- Inward half of a toy robot's left shin and foot, which encloses a wheel drive.
- Datum: foot's middle plane, midway between the wheels, at the floor; x inward, y back, z up. The outer half's skin meets it at x = 0; the other boot's half begins beyond x = 29.5.
- Outer half's screw bosses: 4.8 mm, ending at x = −5 (y −9, z 56), x = 1 (22.8, 38.8), x = −2 (9, 72) and x = 5.5 (−41, 10.5).
- Steel pins, 3 mm: knee at y 0, z 91, to x = 14; link at y 10.5, z 91, to x = 12.
- Thigh knuckle: radius 14.5 about the knee, to x = 10.3, cut off behind by two flats that meet at y = 6, level with the knee; with the thigh upright they lean forward, 11° above the knee and 21° below.
- Leg link, on its pin: eye 7 mm across, to x = 3; the bar above it is 6 mm wide along y, to x = 1.5. Thigh and link swing 14° each way.
- Gear case: 3 mm pegs at (y −15, z 35.5) and (12, 42.5), shoulders at x = 6.4.
- Motor: end cap at x = 20.6, centre z 21.6, with a 10 mm boss.
- Sole plate: 1.4 mm, underside z 3.4.
- Roller: 13 × 3 mm, bore 6.36, centre z 7.1, x 20 to 23.
- Two 0.9 mm leads climb the shin.
- Loads: 67 N at the knee, shared; falls.
- 100,000 a year.

This half helps to hold the whole drive, so every seat points along x and the mould needs no slides. ABS with a 2 mm wall takes knocks and screws.

A round socket of 3.08 mm at the rear peg places the gear case. The front peg lies in a slot that gives 0.3 mm each way, which stops rotation without fighting the moulding scatter. Two posts keep the motor in, beside its boss.

The knee pin sits 3.5 mm deep in its boss, so 33.5 N presses with about 3 MPa. Pairs of ledges trap the sole. A 6 mm peg carries the roller. The shell's rim stands at z = 1.3 to 1.6, so in a drop it lands just after the roller and shares the blow.

Four wells take the screws from this side, where the other leg hides them. The heel's recess breaks through the sloping skin, so a small square-ended notch avoids a feather edge. A rib in the shin pinches the leads.

The part in build123d (millimetres):

```python
"""Left boot inner. Here x runs outward, against the brief's, so the part lies at negative x; heights along IN are the brief's x."""

import math
from functools import cache
from build123d import *

WALL = 2.0
RIB = 1.2
DRAFT = 0.7
SHUT_OFF = 3  # the lean of a notch whose steel shuts on the cavity
FAR = 45  # a height that clears every shell
IN = (-1, 0, 0)
FRONT = (0, -1, 0)
PIN_DRAFT, PILOT_DEEP = 0.55, 19  # of core pins
PILOT_D, CLEAR_D, BOSS_D, RECESS_D, WELL_D = 1.9, 2.6, 4.8, 4.9, 7.4
SPIGOT, SEAT = 1.0, 1.6  # a boss enters its well by SPIGOT; the screw's head bears on a floor of SEAT
KNEE_Z = 91
LINK_Y = 10.5  # the leg link stands this far behind hip and knee
BOOT = ((-2, 24.5, -45, 39, 2.8, 4, -4), (6, 27, -48, 41.5, 2.8, 4, -4), (14, 27, -48, 41, 2.8, 4, -4), (23, 26.5, -44, 38, 2.7, 3.6, -2),
        (30, 25, -35, 34, 2.6, 3.4, 0), (35, 23.5, -25, 29.5, 2.6, 3.1, 2), (42, 22, -18.5, 26, 2.8, 3, 3), (55, 21.5, -17, 25, 3, 2.8, 3),
        (68, 19.5, -18, 23, 3.4, 3, 2), (80, 16.5, -19.5, 19.5, 4, 3.6), (88, 15.5, -19, 19, 4, 4), (104, 15, -17, 19, 4, 4))
LINK_EYE = 6
KNUCKLE_R = 14.5
KNUCKLE_HALF = 10.3
CHEEK_R = 9
LEG_PIN_D = 3
BOOT_SCREWS = ((-9, 56, 6), (22.8, 38.8, 0), (9, 72, 3), (-41, 10.5, -4.5))  # y, z and where the halves meet
ANKLE, RIM_Z, SHIN_Z, HUMP_Z = (10, 32), 1.6, 84, 97.5
VENT_Z, VENT_HALF, VENT_HIGH = 45, 7, 4.5
SOLE_Z, SOLE = 3.4, 1.4
ROLLER_X = 20
ROLLER_WIDE = 3
ROLLER_Z = 7.1
ROLLER_PEG_D = 6
HEEL_MOUTH = (4, 8, 20)  # the heel screw's recess opens through the skin in a square notch: its width, depth from the seam and rise
GRIP_AT, GRIP_GAP = (-1, 64), 0.7  # two ribs in the shin pinch the motor's leads
CASE_X = 4.4
CASE_FLOOR = 6.4
CASE_EARS = ((-15, 35.5), (12, 42.5))
EAR_BOSS_D, EAR_SOCKET_D, EAR_FLOAT = 5.4, 3.08, 0.3  # the case's rear pegs lie in round sockets, its front pegs in slots that give this much each way
MOTOR = (20.1, 15.1, 25)
MOTOR_AT = (0, 21.6)
MOTOR_KEEPER = 7.6


def sin(degrees):
    return math.sin(math.radians(degrees))


def cos(degrees):
    return math.cos(math.radians(degrees))


def spot(pull, u, v, height):
    """The point at (u, v) on a parting plane, raised along the pull. (u, v) is (y, z), (x, z) or (x, y)."""
    flat = (0, u, v) if pull[0] else (u, 0, v) if pull[1] else (u, v, 0)
    return Vector(flat) + Vector(pull) * height


def belt(circles, place):
    """The wire that runs anticlockwise round circles (u, v, radius); a negative radius is a hollow, 0 a corner."""
    runs, edges = [], []
    for (u0, v0, r0), (u1, v1, r1) in zip(circles, [*circles[1:], circles[0]]):
        way = math.atan2(v1 - v0, u1 - u0) - math.acos((r0 - r1) / math.hypot(u1 - u0, v1 - v0))
        runs.append(way)
    for k, (u, v, r) in enumerate(circles):
        come, go = runs[k - 1], runs[k]
        turn = (go - come) % math.tau if r > 0 else -((come - go) % math.tau)
        start, middle, end = (place(u + r * math.cos(a), v + r * math.sin(a)) for a in (come, come + turn / 2, go))
        if r:
            edges.append(Edge.make_three_point_arc(start, middle, end))
        u1, v1, r1 = circles[(k + 1) % len(circles)]
        edges.append(Edge.make_line(end, place(u1 + r1 * math.cos(go), v1 + r1 * math.sin(go))))
    return Wire(edges)


def hull(*circles):
    """An outline round circles, listed anticlockwise. An outline gives its circles for any offset."""
    return lambda grow: [(u, v, r + grow) for u, v, r in circles]


def polygon(*corners):
    """An outline through corners (u, v) or (u, v, radius), listed anticlockwise."""
    def circles(grow):
        found = []
        for k, corner in enumerate(corners):
            before, here, after = (Vector(c[0], c[1]) for c in (corners[k - 1], corner, corners[(k + 1) % len(corners)]))
            come, go = (here - before).normalized(), (after - here).normalized()
            outward = Vector(come.Y + go.Y, -come.X - go.X) / (1 + come.dot(go))
            radius = math.copysign(corner[2], come.cross(go).Z) if corner[2:] and corner[2] else 0
            radius = radius and math.copysign(max(abs(radius) + grow * math.copysign(1, radius), 0.2), radius)
            centre = here + outward * (grow - radius)
            found.append((centre.X, centre.Y, radius))
        return found
    return circles


def rect(u0, u1, v0, v1, radius=0):
    (u0, u1), (v0, v1) = sorted((u0, u1)), sorted((v0, v1))
    return polygon((u0, v0, radius), (u1, v0, radius), (u1, v1, radius), (u0, v1, radius))


def prism(pull, outline, h0, h1, draft=DRAFT, grow=0.0, true_at=None):
    """An outline drawn along the pull. It has its size at h0 (or true_at) and narrows toward h1; a negative draft widens it."""
    slope = math.tan(math.radians(draft)) * math.copysign(1, h1 - h0)
    sizes = [(h, grow - slope * (h - (h0 if true_at is None else true_at))) for h in (h0, h1)]
    wires = [belt(outline(size), lambda u, v: spot(pull, u, v, h)) for h, size in sizes]
    return Solid.make_loft(wires, ruled=True) if draft else Solid.extrude(Face(wires[0]), Vector(pull) * (h1 - h0))


def post(pull, at, d, h0, h1, draft=DRAFT):
    """A round post or hole along the pull, d across at h0, narrowing toward h1; a negative draft widens it."""
    plane = Plane(spot(pull, at[0], at[1], h0), z_dir=Vector(pull) * (h1 - h0))
    if draft:
        return Solid.make_cone(d / 2, d / 2 - abs(h1 - h0) * math.tan(math.radians(draft)), abs(h1 - h0), plane)
    return Solid.make_cylinder(d / 2, abs(h1 - h0), plane)


def hole(pull, at, d, h0, h1):
    return post(pull, at, d, h0, h1, 0)


def bore_of(pull, at, d, mouth, floor):
    """The hole that a core pin leaves: d across behind its lead-in, a little narrower at its floor."""
    way = math.copysign(1, floor - mouth)
    return post(pull, at, d, mouth - way * 0.1, floor, PIN_DRAFT) + lead_in(pull, at, d, mouth, way)


def rib(pull, outline, top):
    """A rib that stands on a shell's wall and ends at the height top."""
    return prism(pull, outline, top, FAR, -DRAFT)


def boss(pull, at, top, d=BOSS_D, bore=PILOT_D, deep=PILOT_DEEP):
    """A hollow boss that stands on a shell's wall and ends at the height top."""
    return post(pull, at, d, top, FAR, -DRAFT) - bore_of(pull, at, bore, top, top + deep)


def well(pull, at, top, d=WELL_D):
    """The sleeve round a screw's recess; its end meets a boss of the other half."""
    return post(pull, at, d, top, FAR, -DRAFT)


def recess(pull, at, top, spigot=SPIGOT):
    """What is hollow in a well: the socket for the boss, the screw's hole, and the recess for its head."""
    hollow = hole(pull, at, CLEAR_D, top - 1, top + 4) + post(pull, at, RECESS_D, top + spigot + SEAT, FAR, -DRAFT)
    return hollow + hole(pull, at, BOSS_D + 0.2, top - 2, top + spigot) + lead_in(pull, at, BOSS_D + 0.2, top, 1) if spigot else hollow


def oblong(at, toward, d, travel):
    """The outline of a slot, d wide, in which a peg may lie up to travel off its place, toward another point or away from it."""
    u, v = ((b - a) * travel / math.dist(at, toward) for a, b in zip(at, toward))
    return hull((at[0] - u, at[1] - v, d / 2), (at[0] + u, at[1] + v, d / 2))


def behind(pull):
    """All that lies behind a parting plane."""
    return prism(pull, rect(-300, 300, -300, 300), -FAR, 0, 0)


def join(*solids):
    add(list(solids))


def cut(*solids):
    add(list(solids), mode=Mode.SUBTRACT)


def lead_in(pull, at, d, level, way, size=0.3):
    """The chamfer of a hole whose mouth lies at level; way is 1 if the hole runs on along the pull, else -1."""
    return post(pull, at, d + 2 * size + 0.1, level - way * 0.05, level + way * (size + 0.1), 45)


def eased(rows, step):
    """Rows at even steps, on curves that pass through the given ones and never overshoot them."""
    rows = [(*row, 0, 0)[:8] for row in rows]
    gaps = [math.hypot(b[0] - a[0], max(abs(v - u) for u, v in zip(a[1:4], b[1:4]))) for a, b in zip(rows, rows[1:])]
    rates = [[(v - u) / h for u, v in zip(a, b)] for a, b, h in zip(rows, rows[1:], gaps)]
    slopes = [rates[0], *([2 * p * q / (p + q) if p * q > 0 else 0 for p, q in zip(a, b)] for a, b in zip(rates, rates[1:])), rates[-1]]
    found, count = [], round(sum(gaps) / step)
    for i in range(count + 1):
        s, k = i * sum(gaps) / count, 0
        while k < len(gaps) - 1 and s > gaps[k]:
            s, k = s - gaps[k], k + 1
        t, h = s / gaps[k], gaps[k]
        found.append([(1 + 2 * t) * (1 - t) ** 2 * a + t * (1 - t) ** 2 * h * p + t * t * (3 - 2 * t) * b + t * t * (t - 1) * h * q
                      for a, b, p, q in zip(rows[k], rows[k + 1], slopes[k], slopes[k + 1])])
    return found


def arch(row, pull, spans=16):
    """Points on the half of a row that lies toward the pull. Its flanks lean in from the parting, for draft."""
    z, half, front, back, full_front, full_back, widest, sag = row
    points, lean = [], 2 * sin(DRAFT)
    for k in range(spans + 1):
        turn = math.degrees(math.atan2(pull[1], pull[0])) + 180 * (k / spans - 0.5)
        full, deep = (full_back, back - widest) if sin(turn) > 0 else (full_front, widest - front)
        reach = (abs(cos(turn)) ** full + abs(sin(turn)) ** full) ** (-1 / full)
        x, y = half * reach * cos(turn), deep * reach * sin(turn)
        x, y = (x, y * (1 - lean * abs(x) / deep)) if pull[0] else (x * (1 - lean * abs(y) / half), y)
        points.append(Vector(x, widest + y, z - sag * (1 - (x / half) ** 2) * (y < 0)))
    return points


@cache
def form(rows, pull, inset=0.0, step=3.0):
    """Half of a smooth body through rows, inset under its skin. It reaches a little past its parting."""
    grid, wires, way = [arch(row, pull) for row in eased(rows, step)], [], Vector(pull)
    for i, ring in enumerate(grid):
        below, above, last = grid[max(i - 1, 0)], grid[min(i + 1, len(grid) - 1)], len(ring) - 1
        across = [way, *(ring[k + 1] - ring[k - 1] for k in range(1, last)), -way]
        points = [p - t.cross(a - b).normalized() * inset for p, t, a, b in zip(ring, across, above, below)]
        if i in (0, len(grid) - 1):
            level = sum(p.Z for p in points) / len(points)
            points = [Vector(p.X, p.Y, level) for p in points]
        past = way * -(1 + max(inset, 0) / 4)
        curve = Edge.make_spline([points[0] + past, *points, points[-1] + past], parameters=[-0.4, *range(last + 1), last + 0.4])
        wires.append(Wire([curve, Edge.make_line(curve @ 1, curve @ 0)]))
    return Solid.make_loft(wires)


def within(pull, outline, inset):
    """The drafted prism that trims a body to an outline."""
    return prism(pull, outline, -3, FAR, grow=-inset, true_at=0)


@cache
def core_side(body, pull, wall):
    """All that lies under the middle of a half shell's wall, or behind its parting."""
    return body(pull, wall / 2) + behind(pull)


def half_shell(body, pull, wall, *standing):
    """Adds the half of a hollow body that lies toward the pull, with the bosses and ribs that stand in it."""
    join(body(pull, 0))
    cut(behind(pull))
    cut(body(pull, wall))
    if standing:
        features = standing[0].fuse(*standing[1:]) if standing[1:] else standing[0]
        join(*Compound(features.solids()).intersect(core_side(body, pull, wall)).solids())


@cache
def boot_body(pull, inset):
    side = polygon((-60, -9), (60, -9), (60, HUMP_Z - 30), (16, HUMP_Z, 3), (0, HUMP_Z), (-2, SHIN_Z), (-60, SHIN_Z))
    outline = within(pull, side, inset) + post(pull, (0, KNEE_Z), 2 * (CHEEK_R - inset), -3, FAR)
    return (form(BOOT, pull, inset) & outline).fuse(post(pull, (0, KNEE_Z), 17.4 - 2.2 * inset, 11, 17 - inset, 12),
                                                    post(pull, ANKLE, 28.5 - 2.2 * inset, 14, 25.8 - inset, 20))


def boot_notches(pull):
    """The open underside, the vent over the instep, and the ways for knuckle and link."""
    vent = prism(FRONT, polygon((-VENT_HALF, VENT_Z, 0.4), (0, VENT_Z - 0.4), (VENT_HALF, VENT_Z, 0.4), (0, VENT_Z + VENT_HIGH)), 13.5, 22, 0)
    knuckle = post(pull, (0, KNEE_Z), 2 * KNUCKLE_R + 0.6, KNUCKLE_HALF + 0.25, -1, -SHUT_OFF)
    knuckle &= prism(pull, rect(-25, 6.5, 0, 120), -2, FAR, SHUT_OFF, true_at=KNUCKLE_HALF)
    return [prism(pull, rect(-60, 60, -12, RIM_Z), -1, FAR), vent, knuckle, prism(pull, rect(5, 15.6, KNEE_Z + 3, 105), -1, 2.2, SHUT_OFF, true_at=2.2)]


def case_sockets(pull):
    """The round socket places the gear case, and the slot, which points at it, keeps the case from turning."""
    (front, rear), top = CASE_EARS, CASE_FLOOR + 0.05
    slot = oblong(front, rear, EAR_SOCKET_D, EAR_FLOAT)
    hollow = prism(pull, slot, top - 0.1, top + PILOT_DEEP, PIN_DRAFT) + prism(pull, slot, top - 0.05, top + 0.4, 45, 0.35)
    return boss(pull, rear, top, EAR_BOSS_D, EAR_SOCKET_D), rib(pull, oblong(front, rear, EAR_BOSS_D, EAR_FLOAT), top) - hollow


def heel_mouth(grow=0.0):
    (y, z, _), (wide, deep, rise) = BOOT_SCREWS[1], HEEL_MOUTH
    return prism(IN, hull((y, z, wide / 2), (y + WELL_D * cos(rise), z + WELL_D * sin(rise), wide / 2)), deep - grow, FAR, -DRAFT, grow)


def boot_fittings(pull):
    """What both halves of a boot have: sockets for the pins and the gear case, the motor's keepers, ledges for the sole, the roller's peg and the leads' grip."""
    ledges = [rib(pull, rect(y - 5, y + 5, z - RIB, z), 21) for y in (-15, 15) for z in (SOLE_Z - 0.05, SOLE_Z + SOLE + RIB + 0.05)]
    grip = rib(pull, rect(GRIP_AT[0] - 3, GRIP_AT[0] + 3, GRIP_AT[1] - RIB / 2, GRIP_AT[1] + RIB / 2), GRIP_GAP / 2)
    return [*ledges, grip, boss(pull, (0, KNEE_Z), KNUCKLE_HALF + 0.2, 6.4, LEG_PIN_D + 0.07), boss(pull, (LINK_Y, KNEE_Z), LINK_EYE / 2 + 0.2, 5.6, LEG_PIN_D + 0.15),
            *case_sockets(pull),
            *(post(pull, (MOTOR_AT[0] + s * MOTOR_KEEPER, MOTOR_AT[1]), 2.6, MOTOR[2] + 0.1 - CASE_X, FAR, -DRAFT) for s in (1, -1)),
            *(boss(pull, (0, ROLLER_Z), top, d, 3) for top, d in ((ROLLER_X - 0.1, ROLLER_PEG_D), (ROLLER_X + ROLLER_WIDE + 0.2, ROLLER_PEG_D + 2.4)))]


@cache
def make_left_boot_inner():
    with BuildPart() as shell:
        half_shell(boot_body, IN, WALL, *boot_fittings(IN), *(well(IN, at, -at[2]) for at in BOOT_SCREWS))
        cut(*boot_notches(IN), *(recess(IN, at, -at[2]) for at in BOOT_SCREWS))
        cut(heel_mouth())
    return shell.part


result = make_left_boot_inner()
```
